Two satellite antennas, each 36 x 36 x 6 mm, are glued to the front of a drone's flat lid and need a cover that lets their signals through while keeping off spray, sun and knocks. From a point on the lid's centreline 26 mm behind its front edge, they sit 58 mm to each side; the lid is 206 mm wide and 1.5 mm thick, and its own front screws, with heads 5.7 mm across, lie 97.5 mm to each side and 20.5 mm forward and must stay within reach. One is fitted to each drone, 100 a year.

Metal or carbon over the antennas would block them, so the cover is nylon. At 100 a year I print it from PA12 powder and dye it black.

One strip over both antennas needs fewer screws and edges than two caps. It spans the lid's full 206 mm, is 52 mm deep and 8 mm high, with walls and roof 1.5 mm thick. That leaves 6.5 mm inside, half a millimetre over the antennas. The top edge is chamfered by 0.8 mm.

The lid's front screws fall inside this outline. I leave solid corners round them and run a 7 mm well through each, so a key reaches the screw and the lid comes off with its cover in place.

Four bosses, 7.6 mm across, stand 85 mm to each side and 19 mm fore and aft, clear of the antennas. Their 1.7 mm pilot holes take small tapping screws from under the lid, so the top has no fixing holes of its own to let water in.

The model, in build123d:

```python
"""Antenna cover. The raised strip at the nose, over the two satellite antennas."""

from build123d import *

PANEL_T = 1.5
BOX_W = 206
BOX_L = 232
POST = 8  # square posts under the lid's corners, which take its screws
POST_X = (BOX_W - POST) / 2 - PANEL_T
POST_Y = (BOX_L - POST) / 2 - PANEL_T
COVER_L = 52
COVER_H = 8
COVER_WALL = 1.5
COVER_SCREWS = (170, 38)
COVER_BOSS_D = 7.6
COVER_PILOT_D = 1.7  # for a tapping screw 2.2
COVER_WELL_D = 7  # over the lid's screws
COVER_Y = (COVER_L - BOX_L) / 2


def corners(width, length, x=0, y=0):
    return [(x + i * width / 2, y + j * length / 2) for i in (-1, 1) for j in (-1, 1)]


def discs(diameter, points, plane=Plane.XY):
    with BuildSketch(plane) as pattern:
        with Locations(*points):
            Circle(diameter / 2)
    return pattern.sketch


COVER_HOLES = corners(*COVER_SCREWS)

wells = [(x, -POST_Y - COVER_Y) for x in (-POST_X, POST_X)]
with BuildPart() as cover:
    with BuildSketch():
        RectangleRounded(BOX_W, COVER_L, 2)
    extrude(amount=COVER_H)
    chamfer(cover.faces().sort_by(Axis.Z)[-1].edges(), 0.8)
    with BuildSketch():
        RectangleRounded(BOX_W - 2 * COVER_WALL, COVER_L - 2 * COVER_WALL, 1)
        with Locations(*COVER_HOLES):
            Circle(COVER_BOSS_D / 2, mode=Mode.SUBTRACT)
        with Locations(*wells):
            Rectangle(COVER_WELL_D + 4, COVER_WELL_D + 4, mode=Mode.SUBTRACT)
    extrude(amount=COVER_H - COVER_WALL, mode=Mode.SUBTRACT)
    extrude(discs(COVER_PILOT_D, COVER_HOLES), COVER_H - COVER_WALL, mode=Mode.SUBTRACT)
    extrude(discs(COVER_WELL_D, wells), COVER_H, mode=Mode.SUBTRACT)

result = cover.part
```
